Gauge, valves, drain and a capillary gland all screw into the wall of a steam vessel. The wall is too thin for a thread, so each needs a threaded socket on it.

1. The vessel is 304 stainless. Three sockets sit on a cylinder of 152 mm outer radius and 2 mm wall, two on a flat floor 5 mm thick. All five holes are 18 mm across. One design serves both places.
2. Fittings have a taper R1/4 thread (major diameter 13.16 mm) that enters 10 mm. Their 19 mm hexagon starts 2 mm above the socket's mouth.
3. Pressure is 0.26 MPa at up to 135 °C, tight for life; two sockets carry a tee with two fittings.
4. Nothing may stand into the chamber, where baskets slide past.
5. Five per machine, 7,500 a year.

A small round part with a thread, 7,500 times a year, is bar work: turned in one clamping and parted off. It is 304 like the vessel, so the weld joins like to like.

A spigot of 17.8 mm drops into the 18 mm hole and centres the boss for welding. It is 2 mm long, so it ends flush in the thin wall and doesn't reach through the thick floor.

The 22 mm shoulder sits flat on the floor. On the cylinder it leaves a gap of 0.4 mm at two sides (11² / 304), which the weld fills, so no second, saddle-shaped version is needed.

The body stands 14 mm above the wall. With the spigot that gives 16 mm of bore for a thread that enters 10. Outside the thread 4.4 mm of metal remain. Steam pushes a fitting out with only 0.26 x π x 6.58² = 35 N, so handling and the valves' weight matter more than pressure. The outer edge has a 0.5 mm chamfer.

CAD program (FreeCAD, mm):

```python
"""Port boss."""

import FreeCAD as App
import Part
from FreeCAD import Vector

SHELL_T = 2
PIPE_D = 13.16
BOSS_D = 22
BOSS_L = 14
BOSS_SPIGOT = 17.8


def turned(*profile):
    points = [Vector(r, 0, z) for r, z in profile]
    section = Part.Face(Part.makePolygon(points + points[:1]))
    return section.revolve(Vector(0, 0, 0), Vector(0, 0, 1), 360)


boss = turned((PIPE_D / 2, -SHELL_T), (BOSS_SPIGOT / 2, -SHELL_T), (BOSS_SPIGOT / 2, 0), (BOSS_D / 2, 0),
              (BOSS_D / 2, BOSS_L - 0.5), (BOSS_D / 2 - 0.5, BOSS_L), (PIPE_D / 2, BOSS_L))

result = boss
Part.show(result)
```
